- Floor pad of a welding table's levelling foot, on indoor concrete. Datum: the floor, on the foot's axis.
- A stem stands in it on a greased ball face of 30 mm radius, centred 35.4 mm up. The stem turns, and tilts 2.5 degrees each way.
- The stem's 18 mm neck ends 5 mm above the floor. A washer, 28 mm across and 2.5 mm thick, is riveted on directly below; the rivet ends 1 mm above the floor.
- The pad must not drop off when the foot is lifted, and about 1 mm of lift should open the seat for greasing.
- Takes three M8 floor anchors, clear of a 36 mm hexagon.
- Load: 10.5 kN down, 1.4 kN up when anchored.
- 1,200 a year.

A 115 mm disc spreads 10.5 kN at about 1.1 MPa, which concrete bears easily. It also leaves room for three 10 mm anchor holes on a 90 mm circle, well outside the hexagon.

The disc is 10 mm of S355. From above, the ball seat is bored to 32 mm across. From below, a 32 mm recess, 6 mm deep, houses washer and rivet. The lip between them, 4 mm thick at its root, has a 22 mm eye: the neck passes, the 28 mm washer doesn't. The lip's underside is 6 mm above the floor and the washer's top is at 5, so the pad lifts after 1 mm.

Neck and washer each have 2 mm of play all round. The washer touches first, at about 3.5 degrees (2 mm at 32.9 mm from the ball's centre). Thrust shears the lip's root at 10,500 / (π x 32 x 4) = 26 MPa.

Laser cutting makes the outline and anchor holes, and the lathe makes seat and recess. Both are masked for powder coating.

CAD program (CadQuery, mm):

```python
"""Foot disc."""

from math import sqrt
import cadquery as cq

DISC_D, DISC_T = 115, 10
ANCHORS, ANCHOR_D, ANCHOR_CIRCLE = 3, 10, 90  # ISO 273 coarse clearance for M8 floor anchors
BALL_R, SEAT_D = 30, 32
NECK_D, NECK_L = 18, 5
KEEPER_D = 28
SIDE_PLAY, END_PLAY = 2, 1  # round and over the keeper
EYE_D, RECESS_D, LIP_T = NECK_D + 2 * SIDE_PLAY, KEEPER_D + 2 * SIDE_PLAY, NECK_L - END_PLAY
BALL_Z = sqrt(BALL_R**2 - (SEAT_D / 2)**2)  # the ball's centre over the disc

ball = cq.Workplane("XY").sphere(BALL_R).translate((0, 0, DISC_T + BALL_Z))
recess = cq.Workplane("XY").circle(RECESS_D / 2).extrude(DISC_T - LIP_T)

disc = (
    cq.Workplane("XY")
    .circle(DISC_D / 2)
    .circle(EYE_D / 2)
    .extrude(DISC_T)
    .cut(ball)
    .cut(recess)
    .faces(">Z")
    .workplane(origin=(0, 0, DISC_T))
    .polarArray(ANCHOR_CIRCLE / 2, 0, 360, ANCHORS)
    .hole(ANCHOR_D)
)

result = disc
```
